A rack drives a pinion on a turning tube. Two case halves hang on the tube and keep the rack in mesh; this is the far one.

Datum: tube axis and pinion's mid-plane, rack below. Angles run from the rearward direction over the top, seen from the near side.
- Tube 30 mm; pinion 16 mm wide, tip radius 25 mm.
- Rack 16 mm square, greased, underside 37 mm below the axis. It slides lengthwise, and is forced down with 630 N at worst, shared by both halves.
- The near half meets this one at the mid-plane. At 42 mm below the axis it has a 5.6 x 1.5 mm spigot with a 3.1 mm hole, 8 mm rearward, and a 5.8 x 1.7 mm socket with a 2.3 mm screw pilot, 8 mm forward.
- Shield the teeth from fingers. Another gear sweeps up to 42 degrees; a cover hides everything beyond 158.
- 1,500 a year.

The piece is bearing, slide and guard in one, so I mould it in acetal, which slides well on metal.

A 3 mm cheek stands 0.3 mm beside the rack. Its 30.2 mm bore runs on the tube, with a 4 mm hub to widen the bearing. Under the rack lies a slide 28 mm long and 2.5 mm thick, with 0.1 mm of play at the cheek. Half the load, 315 N, on this 8.3 mm cantilever gives 315 x 4.15 / 29 = 45 MPa. That would be high for acetal, but the two 8.4 mm screw bosses merge into its underside. Even without the slide, and with 3.1 mm holes, they have a section modulus of 2 x 57 = 114 mm3 and bear the load at 315 x 4.15 / 114 = 11 MPa, which acetal stands.

The hood runs from 46 to 167 degrees: clear of the other gear, and on under the cover. From this half's own outer side that is 13 to 134. It is 1.7 mm thick and clears the teeth by 0.7 mm.

One boss has a spigot and clearance hole, the other a socket and pilot, the counterparts of the near half's. Walls reaching to the joint have 0.6 degrees of draft.

The part in build123d (millimetres):

```python
"""Far gear case. From the tube's axis at the mid-plane, x runs forward, y up and z out to the far side."""

from math import cos, radians, sin, tan
from build123d import *

MODULE = 2
PINION_TEETH = 23
PITCH_R = MODULE * PINION_TEETH / 2
RACK_W = 16
PITCH_LINE = RACK_W / 2 - MODULE  # above the rack's axis
RACK_DROP = PITCH_R + PITCH_LINE  # the rack's axis, under the tube's
TUBE_D = 30  # torque tube
CASE_R, CASE_WALL, CASE_HUB, CASE_PLAY, CASE_DRAFT = 28, 3, 4, 0.2, 0.6  # gear case
CASE_HOOD, HOOD_ENDS = (27.4, 1.7), (46, 167)  # radius and wall; it reaches from the other gear to under the cover
CASE_ROUND, CASE_SLIDE, CASE_SCREW, CASE_BOSS, CASE_SPIGOT = 1.5, 28, (8, -42), 4.2, (5.6, 1.5)
CHEEK_Y = RACK_W / 2 + 0.3
CASE_Y, CASE_HUB_R = CHEEK_Y + CASE_WALL, TUBE_D / 2 + CASE_WALL
LOW = (Align.CENTER, Align.CENTER, Align.MIN)
HIGH = (Align.CENTER, Align.CENTER, Align.MAX)


def polar(r, angle, about=(0, 0)):
    return about[0] + r * cos(radians(angle)), about[1] + r * sin(radians(angle))


start = 180 - HOOD_ENDS[1]
stop = 180 - HOOD_ENDS[0]

(x, y), slide, draft = CASE_SCREW, -RACK_DROP - (RACK_W + CASE_PLAY) / 2, CHEEK_Y * tan(radians(CASE_DRAFT))
hood, wall = CASE_HOOD
with BuildPart() as case:
    with BuildSketch(Plane.XY.offset(CHEEK_Y)) as cheek:
        Circle(CASE_R)
        with Locations((0, y - CASE_BOSS - 1)):
            RectangleRounded(CASE_SLIDE + 2, CASE_R, CASE_BOSS + 1, align=(Align.CENTER, Align.MIN))
        fillet(cheek.vertices().group_by(Axis.Y)[-2], 3)
    extrude(amount=CASE_WALL)
    fillet(case.faces().sort_by(Axis.Z)[-1].edges(), CASE_ROUND)
    with Locations((0, 0, CASE_Y)):
        Cylinder(CASE_HUB_R, CASE_HUB, align=LOW)
    with BuildSketch(Plane.XY.offset(CHEEK_Y)) as walls:  # hood and slide
        Circle(hood)
        Circle(hood - wall, mode=Mode.SUBTRACT)
        Polygon((0, 0), polar(3 * CASE_R, start), polar(3 * CASE_R, stop), align=None, mode=Mode.INTERSECT)
        fillet(walls.vertices(), 0.5)
        with Locations((0, slide)):
            RectangleRounded(CASE_SLIDE, CASE_WALL - 0.5, 0.8, align=(Align.CENTER, Align.MAX))
    for face in walls.sketch.faces():
        extrude(face, amount=CHEEK_Y, dir=(0, 0, -1), taper=CASE_DRAFT)
    with Locations((-x, y), (x, y)):
        Cone(CASE_BOSS - draft, CASE_BOSS, CHEEK_Y, align=LOW)
    inside, outside = (case.faces().filter_by(Plane.XY).filter_by_position(Axis.Z, z, z).sort_by(SortBy.AREA)[-1] for z in (CHEEK_Y, CASE_Y))
    fillet([edge for face in (inside, outside) for root in face.inner_wires() for edge in root.edges()], 0.45)
    with Locations((x, y)):
        Cylinder(CASE_SPIGOT[0] / 2, CASE_SPIGOT[1], align=HIGH)
        Hole(3.1 / 2)
    with Locations((-x, y)):
        Cylinder(CASE_SPIGOT[0] / 2 + 0.1, CASE_SPIGOT[1] + 0.2, align=LOW, mode=Mode.SUBTRACT)
        Hole(2.3 / 2)
    Hole((TUBE_D + CASE_PLAY) / 2)

result = case.part
```
